The foot of a welding robot arm, which carries everything that turns above it. Datum: floor and turning axis; x forward, y left, z up (mm).
- Pedestal: four M16 bolts at x ±138, y ±124; 12 mm dowels at (148, −88) and (−100, 138).
- Reducer: its fixed face, 150 across, lies at z 95; eight M12 on a 120 circle. Its oil is drained from outside.
- A 45 mm cable tube turns on the axis, in a 45 × 62 × 8 lip seal below the reducer.
- The turning column sweeps to radius 139 above z 146; its rim begins at z 199. The reducer's case turns with it, up to 222 across, and ends at z 101.
- Mastering: a 6 mm gauge pin drops through the column's rim at (−184, −52) into the base.
- Connection box: flat face at x −227, M5 at y ±78, z 40 and 160, and an M5 earth screw at y −78, z 62. A harness runs from it to the tube; its clip hangs on an M6 screw at (−108, −19), from a face at z 77.
- Stop pin: 24 mm, radius 125, 120° from x. A crash pushes it with 40 kN at z 151; it must be replaceable.
- Overturning moment up to 3,200 N m, in a crash.
- 1,000 a year.

A closed drum with a floor halfway up, a tunnel to the rear and a wide foot is a shape for cores, so the base is sand cast in ductile iron and then milled.

The overturning moment puts only 3,200 / (2 × 0.248) ≈ 6.5 kN on each of two anchors, so a 20 mm foot is enough. The reducer sits on a shelf that is 18 mm thick under its face. Above it, the 280 mm bore clears the column's sweep by only 1 mm. A sand casting of this size can be off by as much, so the bore must be milled from the top down to z 145. The drum ends at z 196, 3 mm under the rim.

The stop pin gets a boss 44 mm across and a reamed hole 40 mm deep. An 8 mm hole goes on through the boss, so that a bent pin can be driven out.

Oil over the seal runs through a short riser into a 10 mm gallery, and out at an M14 plug in the wall. Six holes in the shelf and a groove under the foot let water out.

The part in CadQuery (millimetres):

```python
"""Base."""

import math
import cadquery as cq

GAUGE_D = 6
PITCH = {5: 0.8, 6: 1, 14: 1.5}  # M14 is the plugs' fine thread
CLEAR = {8: 9, 12: 13.5, 16: 18}


def facing(way, x=0, y=0, z=0):
    """A plane through a point that looks along an axis."""
    normal = tuple((1 if way[0] == "+" else -1) * (way[1] == a) for a in "XYZ")
    return cq.Plane(origin=(x, y, z), xDir=(0, 1, 0) if way[1] == "X" else (1, 0, 0), normal=normal)


def placed(solid, face):
    """A solid that is moved from the XY plane onto a face."""
    return cq.Workplane(obj=solid.val().moved(face.location))


def polar(r, angle, x=0, y=0):
    return x + r * math.cos(math.radians(angle)), y + r * math.sin(math.radians(angle))


def ring(d, count, start=0):
    return [polar(d / 2, start + 360 * k / count) for k in range(count)]


def grid(xs, ys):
    return [(x, y) for x in xs for y in ys]


def turned(*profile, rounds=()):
    """A solid of revolution about z from (radius, z) corners; rounds: (corner's number, radius)."""
    half = cq.Sketch().polygon([*profile, profile[0]]).reset()
    for k, r in rounds:
        corner = cq.selectors.NearestToPointSelector((*profile[k], 0))
        half = half.vertices(corner).fillet(r).reset()
    return cq.Workplane("XZ").placeSketch(half).revolve(360, (0, 0, 0), (0, 1, 0))


def seat(d, depth, lead=0.5):
    """The room of a bore under z = 0, with its lead-in chamfer."""
    return turned((0, -depth), (d / 2, -depth), (d / 2, -lead), (d / 2 + lead, 0), (0, 0))


def boss(d, height, draft=5, edge=1.5):
    """A cast boss whose top, d across, lies on z = 0."""
    foot = d / 2 + height * math.tan(math.radians(draft))
    return turned((0, 0), (d / 2, 0), (foot, -height), (0, -height), rounds=[(1, edge)])


def slab(x0, x1, y0, y1, z0, z1, r=0, draft=0):
    """A block that narrows on the way from z0 to z1 by its draft."""
    plan = cq.Sketch().push([((x0 + x1) / 2, (y0 + y1) / 2)]).rect(x1 - x0, y1 - y0).reset()
    if r:
        plan = plan.vertices().fillet(r).reset()
    return cq.Workplane("XY", origin=(0, 0, z0)).placeSketch(plan).extrude(z1 - z0, taper=draft)


def holes(face, spots, d, depth, drill=0, deep=0, through=False, counterbore=()):
    """The rooms of a pattern of holes under a face. drill, deep: diameter and depth of a drill that goes deeper than the hole."""
    r = d / 2
    mouth = [(0, 0), (r, 0)]
    if counterbore:  # diameter, and height above the face
        mouth = [(0, counterbore[1]), (counterbore[0] / 2, counterbore[1]), (counterbore[0] / 2, 0), (r, 0)]
    step = [(drill / 2, -depth), (drill / 2, -deep)] if drill else []
    tip = 0 if through else (drill or d) / 2 * math.tan(math.radians(20))
    room = turned(*mouth, (r, -depth), *step, (0, -(deep or depth) - tip)).val()
    return cq.Workplane(face).pushPoints(spots).eachpoint(lambda at: room.moved(at), True)


def tapped(face, spots, d, depth):
    """A blind thread is drilled three pitches deeper."""
    return holes(face, spots, d, depth, drill=d - PITCH[d], deep=depth + 3 * PITCH[d])


def reamed(face, spots, d, depth):
    return holes(face, spots, d, depth, drill=d - 0.2, deep=depth + 1.5)


def clearance(face, spots, screw, depth, **head):
    return holes(face, spots, CLEAR[screw], depth, through=True, **head)


FOOT_L, FOOT_W, FOOT_T = 334, 307, 20
BASE_R, BASE_TOP = 148, 196
NECK_END, NECK_W, NECK_TOP = -227, 180, 188


def base_skin():
    foot = slab(-FOOT_L / 2, FOOT_L / 2, -FOOT_W / 2, FOOT_W / 2, 0, FOOT_T, r=30, draft=3).faces(">Z").edges().fillet(1.5)
    drum = turned((0, 0), (BASE_R + 2, 0), (BASE_R - 2, BASE_TOP), (0, BASE_TOP), rounds=[(2, 3)])
    root = turned(
        (0, 0),
        (BASE_R + 12, 0),
        (BASE_R + 12, FOOT_T - 0.2),
        (BASE_R + 1.4, FOOT_T - 0.2),
        (BASE_R + 1, FOOT_T + 12),
        (0, FOOT_T + 12),
        rounds=[(3, 10)],
    ).intersect(slab(-FOOT_L / 2, FOOT_L / 2, 1 - FOOT_W / 2, FOOT_W / 2 - 1, 0, 2 * FOOT_T, draft=3))
    neck = (  # carries the connection box
        slab(NECK_END - 30, -100, -NECK_W / 2, NECK_W / 2, 0, NECK_TOP, draft=1.5)
        .faces(">Z")
        .edges("|X")
        .fillet(14)
        .cut(slab(NECK_END - 40, NECK_END, -NECK_W, NECK_W, -1, BASE_TOP))
    )
    return foot.union(drum).union(root).union(neck)


A1_GAUGE_AT = (-184, -52)
EASE = 0.05  # the milled register for the reducer is so much over its nominal diameter
O_CORD, O_GROOVE = 2, (2.7, 1.6)

CARRIER_D, GEAR_FACE, OUT_CIRCLE, OUT_SCREW = 150, 51, 120, 12
CARRIER_PILOT = 4
TUBE_D = 45
CLIP_SCREW = 19
A1_SEAT = 146  # where the column lies on the reducer's flange
SHELF_TOP = A1_SEAT - GEAR_FACE + CARRIER_PILOT
SHELF_UNDER, SHELF_HUB, BASE_BORE = 77, 166, 280
A1_SEAL, CARRIER_RING, UNDER_CARRIER = (TUBE_D, 62, 8), 80, facing("-Z", z=SHELF_TOP - CARRIER_PILOT)
A1_SEAL_DEPTH, BASE_TUNNEL = A1_SEAL[2] + 2, (-70, 70, 14, 176)
STOP_R, STOP_ANGLE, STOP_PIN_D, STOP_BOSS = 125, 120, 24, (44, 53)
STOP_AT, STOP_FACE = polar(STOP_R, STOP_ANGLE), facing("+Z", z=SHELF_TOP - 2)
STOP_PIN_HOLE = reamed(STOP_FACE, [STOP_AT], STOP_PIN_D, 40)
STOP_DRIFT_HOLE = holes(STOP_FACE, [STOP_AT], 8, STOP_BOSS[1], through=True)  # a bent pin is driven out through it
OIL_RISER_X, OIL_RISER_D, OIL_RISER_FACE = 36, 4, facing("+Z", z=SHELF_TOP - CARRIER_PILOT)
OIL_RISER = holes(OIL_RISER_FACE, [(OIL_RISER_X, 0)], OIL_RISER_D, 9, through=True)
OIL_DRAIN_FACE = facing("+X", BASE_R + 0.5, 0, 85)
OIL_DRAIN_THREAD = tapped(OIL_DRAIN_FACE, [(0, 0)], 14, 13)
OIL_GALLERY = holes(OIL_DRAIN_FACE, [(0, 0)], 10, 112.5)
WEEP = (12, 3)  # a groove under the foot, which lets water out
BASE_GAUGE = reamed(facing("+Z", z=BASE_TOP), [A1_GAUGE_AT], GAUGE_D, 10)
BASE_CLIP = facing("-Z", -108, 0, SHELF_UNDER)
ANCHOR_HOLES = clearance(facing("+Z", z=FOOT_T - 1.5), grid((-138, 138), (-124, 124)), 16, FOOT_T - 1.5, counterbore=(32, 2))
BASE_PIN_HOLES = holes(facing("-Z"), [(148, 88), (-100, -138)], 12, FOOT_T, through=True)
BASE_CARRIER_HOLES = clearance(facing("-Z", z=SHELF_UNDER), ring(OUT_CIRCLE, 8, 22.5), OUT_SCREW, SHELF_TOP - CARRIER_PILOT - SHELF_UNDER)
BASE_DRAINS = clearance(facing("+Z", z=SHELF_TOP - 4), ring(240, 6, 30), 8, SHELF_TOP - SHELF_UNDER - 8)
BASE_CLIP_THREAD = tapped(BASE_CLIP, [(0, CLIP_SCREW)], 6, 12)
BOX_THREADS = tapped(facing("-X", NECK_END), grid((-78, 78), (-40, -160)), 5, 13)
BASE_EARTH_THREAD = tapped(facing("-X", NECK_END), [(-78, -62)], 5, 13)


def base_rooms():
    """The room over the shelf, and the room under it with the tunnel to the connection box."""
    r, hub = BASE_BORE / 2, SHELF_HUB / 2
    rib = placed(turned((0, hub - BASE_R), (7.5, hub - BASE_R), (9.5, hub + 6 - BASE_R), (12, 0), (0, 0)), OIL_DRAIN_FACE)
    stop_boss = placed(boss(*STOP_BOSS, draft=1.5, edge=4), facing("-Z", *STOP_AT, SHELF_TOP - 2 - STOP_BOSS[1]))
    upper = (
        turned(
            (0, SHELF_TOP),
            (hub, SHELF_TOP),
            (hub + 8, SHELF_TOP - 4),
            (r, SHELF_TOP - 4),
            (r, BASE_TOP + 1),
            (0, BASE_TOP + 1),
            rounds=[(3, 3)],
        )
        .cut(stop_boss)
        .cut(rib)
    )
    tunnel = placed(slab(*BASE_TUNNEL, NECK_END - 1, -100, r=8), facing("+X")).cut(
        cq.Workplane("XY", origin=(0, 0, SHELF_UNDER + 2)).circle((BASE_BORE + 18) / 2).extrude(BASE_TOP - SHELF_UNDER - 2)
    )
    lower = (
        turned(
            (0, -1),
            (r + 1, -1),
            (r, SHELF_UNDER + 4),
            (hub + 8, SHELF_UNDER + 4),
            (hub, SHELF_UNDER),
            (0, SHELF_UNDER),
            rounds=[(2, 5)],
        )
        .union(tunnel)
        .cut(placed(slab(-11, 11, -10, 28, -8, 0, r=5), BASE_CLIP))
        .cut(stop_boss)
        .cut(rib)
    )
    return upper, lower


def base_body():
    return base_skin().union(boss(20, 10, draft=10).translate((*A1_GAUGE_AT, BASE_TOP)))


def make_base():
    upper, lower = base_rooms()
    o_groove = (
        cq.Workplane(UNDER_CARRIER)
        .circle((CARRIER_RING + O_CORD + O_GROOVE[0]) / 2)
        .circle((CARRIER_RING + O_CORD - O_GROOVE[0]) / 2)
        .extrude(O_GROOVE[1])
    )
    oil_slot = (  # leads the oil from above the seal to the drain
        cq.Workplane(OIL_RISER_FACE)
        .center(OIL_RISER_X / 2, 0)
        .slot2D(OIL_RISER_X + OIL_RISER_D + 1, OIL_RISER_D + 1)
        .extrude(A1_SEAL[2] - A1_SEAL_DEPTH)
    )
    base = (
        base_body()
        .cut(upper)
        .cut(lower)
        .cut(seat(CARRIER_D + EASE, CARRIER_PILOT).translate((0, 0, SHELF_TOP)))
        .cut(o_groove)
        .cut(seat(A1_SEAL[1], A1_SEAL_DEPTH).translate((0, 0, SHELF_TOP - CARRIER_PILOT)))
        .cut(oil_slot)
        .cut(slab(-WEEP[0] / 2, WEEP[0] / 2, 0, FOOT_W, 0, WEEP[1]))
        .cut(cq.Workplane("XY", origin=(0, 0, SHELF_UNDER)).circle((TUBE_D + 7) / 2).extrude(SHELF_TOP - SHELF_UNDER))
    )
    for pattern in (
        ANCHOR_HOLES,
        BASE_PIN_HOLES,
        BASE_CARRIER_HOLES,
        BASE_DRAINS,
        BASE_CLIP_THREAD,
        BOX_THREADS,
        BASE_EARTH_THREAD,
        BASE_GAUGE,
        OIL_RISER,
        OIL_DRAIN_THREAD,
        STOP_PIN_HOLE,
        OIL_GALLERY,
        STOP_DRIFT_HOLE,
    ):
        base = base.cut(pattern)
    return base


result = make_base()
```
